A small gearmotor raises the cutter of a robotic mower by turning a screw. This pinion sits on the motor's shaft and drives the screw's gear.

- Shaft: 4 mm with a flat, 3.5 mm across. The flat runs from 0.5 to 6.5 mm above the frame that carries the motor.
- Mating gear: acetal, 38 teeth, module 1, 20 degrees, at the same height as the flat. Centre distance 28.15 mm.
- The gear must turn at 130 rpm or more when the motor runs at 300.
- Torque 0.08 N m, rising to 0.12 when the lift runs against its end stops.
- A few moves a day, in a dry closed box with no greasing. A lid lies 10 mm above the frame.
- Nothing may need tightening on the shaft.
- 20,000 a year.

Centre distance fixes the teeth: 56 in all at module 1, so the pinion has 18, and the gear turns at 300 x 18 / 38 = 142 rpm. The spare 0.15 mm of centre distance, with teeth thinned by 0.1 mm, keeps the pair from binding.

Acetal runs dry against itself at such light loads and moulds accurately. At 0.12 N m the tooth force is 0.12 / 0.009 = 13 N. Over a 6 mm face that bends the teeth at about 7 MPa.

The bore is a D, 3.92 mm across and 3.44 over the flat. It is pressed on, so the flat carries the torque and the squeeze keeps the pinion in place with no screw.

A ring-shaped recess leaves a 2.5 mm web between hub and toothed rim. Without it the solid middle would shrink more than the teeth and pull them out of round. The web's flat side takes the gate, away from the teeth.

CAD program (FreeCAD, mm):

```python
"""Lift pinion. z points up from its underside, which lies 0.5 mm above the frame."""

import math

import FreeCAD as App
import Part
from FreeCAD import Vector

MODULE = 1
PINION_TEETH = 18
GEAR_H = 6


def polar(r, angle):
    return Vector(r * math.cos(math.radians(angle)), r * math.sin(math.radians(angle)), 0)


def d_section(d, flat, z0, z1):
    """A round of diameter d with one flat, which looks along x."""
    body = Part.makeCylinder(d / 2, z1 - z0, Vector(0, 0, z0))
    return body.cut(Part.makeBox(d, 2 * d, z1 - z0, Vector(flat - d / 2, -d, z0)))


def spur_gear(teeth, height):
    """Involute teeth of 20 degrees, with 0.1 of backlash; a tooth lies on x."""
    pitch = MODULE * teeth / 2
    base, tip, root = pitch * math.cos(math.radians(20)), pitch + MODULE, pitch - 1.25 * MODULE

    def involute(r):
        a = math.acos(min(base / r, 1))
        return math.degrees(math.tan(a) - a)

    def half(r):
        return 90 / teeth - math.degrees(0.05 / pitch) + involute(pitch) - involute(r)

    start = max(base, root + 0.15)
    radii = (start, (start + tip) / 2, tip)
    edges = []
    for k in range(teeth):
        angle = 360 * k / teeth
        rise = [polar(r, angle - half(r)) for r in radii]
        fall = [polar(r, angle + half(r)) for r in reversed(radii)]
        foot = polar(root, angle + half(start))
        edges += [
            Part.LineSegment(polar(root, angle - half(start)), rise[0]).toShape(),
            Part.Arc(*rise).toShape(),
            Part.LineSegment(rise[-1], fall[0]).toShape(),
            Part.Arc(*fall).toShape(),
            Part.LineSegment(fall[-1], foot).toShape(),
            Part.LineSegment(foot, polar(root, angle + 360 / teeth - half(start))).toShape(),
        ]
    return Part.Face(Part.Wire(edges)).extrude(Vector(0, 0, height))


pinion = spur_gear(PINION_TEETH, GEAR_H)
pinion.rotate(Vector(0, 0, 0), Vector(0, 0, 1), 180 / PINION_TEETH)

groove = Part.makeCone(6, 6.1, GEAR_H - 2.5, Vector(0, 0, 2.5))
groove = groove.cut(Part.makeCone(4.4, 4.3, GEAR_H - 2.5, Vector(0, 0, 2.5)))
pinion = pinion.cut(groove)
pinion = pinion.cut(d_section(3.92, 3.44, 0, GEAR_H))

result = pinion
Part.show(result)
```
